In a servo motor the rear bearing must not move along the shaft, or the encoder's gap changes. This part holds the bearing's outer ring from the front.

- Bearing: ring 35 mm outside, with a flat face from 29.6 mm outwards. Its inner ring, 21.4 mm across, turns.
- Shield: its face lies 0.2 mm behind the ring's front face. Three M3 screws come through it from the rear, on a 41 mm circle at 30°, 150° and 270°, and reach 3 mm ahead of the ring's face.
- Load: 147 N forwards.
- Room: inside a 49 mm circle, and 3.3 mm forwards of the ring's face, where the windings begin. The windings lie at least 23.7 mm from the axis.
- Temperature up to 105 °C.
- Quantity: 60,000 a year.

The screws arrive from behind, so the plate itself has to be the nut. I blank it from DC01 steel, tap three M3 holes and zinc plate it. At 3.04 mm thick it gives each thread nearly one diameter of engagement, and screws of nominal length end 0.04 mm inside it. A screw may be 0.35 mm over length; its end then stands out 0.31 mm, which is 3.35 mm ahead of the ring's face and 0.05 mm past the 3.3 mm. It still misses the windings: the screws reach 20.5 + 1.5 = 22 mm from the axis, 1.7 mm short of them.

The 30 mm bore lies on the ring's flat face and clears the turning inner ring by 4.3 mm all round. The plate is a 42 mm disc with three ears of 3.3 mm radius round the screws, blended with 3 mm fillets. The ears reach 23.8 mm from the axis, inside the 49 mm circle.

The plate is flat. It meets the ring first and spans the 0.2 mm gap to the shield, so the screws' force goes into the bearing. The load adds 147 / 3 = 49 N to each screw.

The model, in CadQuery:

```python
"""Bearing retainer."""

import math
import cadquery as cq

SHIELD_BORE = 30
RETAINER_T, RETAINER_R, RETAINER_EAR = 3.04, 21, 3.3
RETAINER_CIRCLE, RETAINER_ANGLES = 41, (30, 150, 270)


def polar(radius, degrees):
    return radius * math.cos(math.radians(degrees)), radius * math.sin(math.radians(degrees))


RETAINER_SCREWS = [polar(RETAINER_CIRCLE / 2, a) for a in RETAINER_ANGLES]

ears = cq.Workplane("XY").pushPoints(RETAINER_SCREWS).circle(RETAINER_EAR).extrude(RETAINER_T)

retainer = (
    cq.Workplane("XY")
    .circle(RETAINER_R)
    .extrude(RETAINER_T)
    .union(ears)
    .edges("|Z")
    .filter(
        lambda e: abs(math.hypot(e.Center().x, e.Center().y) - RETAINER_R) < 0.01
        and abs(e.Center().y) > 0.01
    )
    .fillet(3)
    .faces(">Z")
    .workplane(origin=(0, 0, 0))
    .pushPoints(RETAINER_SCREWS)
    .hole(3)
    .faces(">Z")
    .workplane(origin=(0, 0, 0))
    .hole(SHIELD_BORE)
)

result = retainer
```
